Round the lid of our robot runs an open groove in the white ABS top shell. We want it lined, with a clean line in a second colour between lid and rim.

Radii are from the robot's axis, heights from the floor. The groove's floor is at 72.4 mm. Its inner flank, at radius 167, ends at 74.3. The outer wall leans from radius 171.45 at the floor to 171.5 at the rim, 76.3 high. The lid's edge is at radius 167.4, its underside at 74.6 and its top at 77; it swings up about a hinge at the front.

At the rear centre the rim has a finger notch, some 11 mm to either side. The lining runs from there round to 90 degrees on each side. One piece must serve left and right: 120,000 a year. It carries no load but fingers.

Two jobs set the section: hide the groove's floor, and show an even line inside the rim. An L does both. Its foot is 1.8 mm thick and runs from radius 167.2 to the wall, so it starts under the lid's edge and no gap shows. Its top, at 74.2, stays 0.4 mm below the lid. The upright leg is just under 1 mm thick and ends at 75.8, half a millimetre below the rim, which shields it. Between leg and lid 3 mm stay free for the swing.

The outer face leans as the wall does and keeps 0.1 mm for the bond.

The arc spans 87 degrees and is the same from either end, so one mould serves both sides. ABS matches the shell in shrinkage and bonds well to it.

The part in build123d (millimetres):

```python
"""Rear trim."""

import math
from build123d import *

ADD = Mode.ADD
GROOVE = 72.4
DECK = 74.3
RIM = 76.3
R_RIM_IN = 171.5
R_LID = 167.4


def figure(points):
    """A face through points. A pair (via, end) in place of a point draws an arc."""
    edges, last = [], points[0]
    for point in [*points[1:], points[0]]:
        if isinstance(point[0], tuple):
            edges.append(Edge.make_three_point_arc(last, *point))
            last = point[1]
        elif math.dist(last, point) > 1e-6:
            edges.append(Edge.make_line(last, point))
            last = point
    face = Face(Wire(edges))
    return face if face.normal_at().Z > 0 else Face(Wire([edge.reversed() for edge in edges[::-1]]))


def turned(profile, mode=ADD, start=90, sweep=360):
    """Revolves a profile of (radius, z) about z."""
    add(Solid.revolve(Plane.XZ * figure(profile), sweep, Axis.Z).rotate(Axis.Z, start), mode=mode)


def trim(wall_r, start, sweep):
    top = RIM - 0.5
    inner = wall_r(top) - 0.97
    turned([(R_LID - 0.2, GROOVE), (wall_r(GROOVE), GROOVE), (wall_r(top), top), (inner, top), (inner - 0.04, DECK - 0.1), (R_LID - 0.2, DECK - 0.1)], start=start, sweep=sweep)


with BuildPart() as part:
    trim(lambda z: R_RIM_IN - 0.14 + (z - GROOVE) * 0.013, 46.5, 87)

result = part.part
```
